The top of a toy robot's head is a pad that senses a pat. The head's front and back halves close round this piece. Their opening is 48.2 mm long, 44.2 wide in the middle and 41.2 at the ends, with 8 mm corners. Heights are from the seat in that opening. At front and rear the opening has a slot 8.2 mm wide and 1.7 high, from -0.1 mm up, which reaches 27.1 mm from the centre. The head's roof is about 5 mm up, and the robot's total height allows 13 mm. A self-adhesive copper foil of 22 × 14 mm has to lie flat under the touched area, close to the finger, with its wire going down into the head. Expect pushes of 20 N from a child's hand. The colour is blue, and the yearly number 100,000.

The foil senses a finger through the skin, so the skin has to be an insulator and thin over the foil. ABS does that, and it takes the blue paint.

Outside, the crown is a dome that follows the opening with 0.1 mm of play and rises to the full 13 mm. Inside it is hollow, with walls of about 2 mm, but its ceiling is cut flat at 9.8 mm: a curved one would crease the foil. A dish 0.5 mm deep on top shows where to touch, and leaves 2.1 to 2.7 mm of plastic over most of the foil.

Two lugs, 7.8 mm wide and 1.5 thick, reach 3 mm beyond the outline at front and rear. They sit in the slots and are trapped as the head closes, so there is neither screw nor glue for a child to work loose. The gate goes on a lug, where its mark is hidden. Its stub is cut flush: left 0.5 mm proud it would foul the slot, which gives the lug only 0.1 to 0.2 mm of play.

The part in build123d (millimetres):

```python
"""Crown. The touch pad on top of the head: x to the left, y backward, z up from its lugs."""

import math
from build123d import *

def tan(degrees):
    return math.tan(math.radians(degrees))


def rect(x0, x1, y0, y1, radius=0.0):
    return [(x0, y0, radius), (x1, y0, radius), (x1, y1, radius), (x0, y1, radius)]


def both_sides(points):
    """An outline that is symmetric about x = 0, from its +x half."""
    return [*points, *((-p[0], *p[1:]) for p in points[::-1] if p[0])]


WALL = 2.0
RIB_DRAFT = 0.6  # degrees, on the upright rim under the dome
LUG = 1.5
CROWN = both_sides([(20.5, -24, 8), (22, 0), (20.5, 24, 8)])
CROWN_Z, HEIGHT = 387, 400
FOIL_AT = (0, -4, 9.8)


def outline(points, grow=0.0, z=0.0):
    """A closed outline through corners (x, y) or (x, y, radius), moved out by grow."""
    corners = [Vector(p[0], p[1], z) for p in points]
    hand = math.copysign(1, sum(a.cross(b).Z for a, b in zip(corners, corners[1:] + corners[:1])))
    runs = []
    for k, corner in enumerate(corners):
        into, out = (corner - corners[k - 1]).normalized(), (corners[(k + 1) % len(corners)] - corner).normalized()
        turn = math.atan2(into.cross(out).Z, into.dot(out))
        normal = Vector(into.Y + out.Y, -into.X - out.X).normalized() * hand
        corner = corner + normal * (grow / math.cos(turn / 2))
        if len(points[k]) < 3 or not points[k][2]:
            runs.append((corner, None, corner))
            continue
        bulge = math.copysign(1, turn * hand)
        radius = max(points[k][2] + grow * bulge, 0.3)
        leg = radius * math.tan(abs(turn) / 2)
        runs.append((corner - into * leg, corner - normal * (bulge * radius * (1 / math.cos(turn / 2) - 1)), corner + out * leg))
    edges = []
    for (start, middle, end), following in zip(runs, runs[1:] + runs[:1]):
        if middle is not None:
            edges.append(Edge.make_three_point_arc(start, middle, end))
        edges.append(Edge.make_line(end, following[0]))
    return Wire(edges)


def prism(points, z0, z1, draft=RIB_DRAFT, grow=0.0):
    """The outline at z0, drawn to z1 and narrowing by the draft."""
    if not draft:
        return Solid.extrude(Face(outline(points, grow, z0)), (0, 0, z1 - z0))
    return Solid.make_loft([outline(points, grow, z0), outline(points, grow - abs(z1 - z0) * tan(draft), z1)], ruled=True)


def rod(diameter, start, end):
    way = Vector(end) - Vector(start)
    return Solid.make_cylinder(diameter / 2, way.length, Plane(start, z_dir=way))


def join(*shapes):
    add(list(shapes))


def cut(*shapes):
    add(list(shapes), mode=Mode.SUBTRACT)


def keep(shape):
    add(shape, mode=Mode.INTERSECT)


top, rise = HEIGHT - CROWN_Z, 4.5
crest = lambda under: rod(2 * (95 - under), (-30, -8, top - 95), (30, -8, top - 95))
dome = Solid.make_loft([outline(CROWN, grow, z) for grow, z in ((-0.2, rise - 1), (-1.8, rise + 3), (-4.2, top - 2), (-7.5, top + 0.2))])
with BuildPart() as part:
    join(prism(CROWN, 0, rise - 1), dome)
    keep(crest(0))
    cut(prism(rect(-4.5, 4.5, -24, -20.2), rise + 2.5, top, -1) - dome.translate((0, 0.6, 0)))
    cut(Solid.make_loft([outline(CROWN, grow - WALL, z) for grow, z in ((0, 0), (-0.2, rise - 1.5), (-4.5, top - 3))], ruled=True) & crest(WALL) & prism(rect(-30, 30, -30, 30), -1, FOIL_AT[2], 0))
    cut(prism(both_sides([(9, -14, 3), (11, 12, 3)]), rise, top + 1, 0) - crest(0.5))
    join(*(prism(rect(-3.9, 3.9, *ends), 0, LUG, 0) for ends in ((-27, -23), (23, 27))))

result = part.part
```
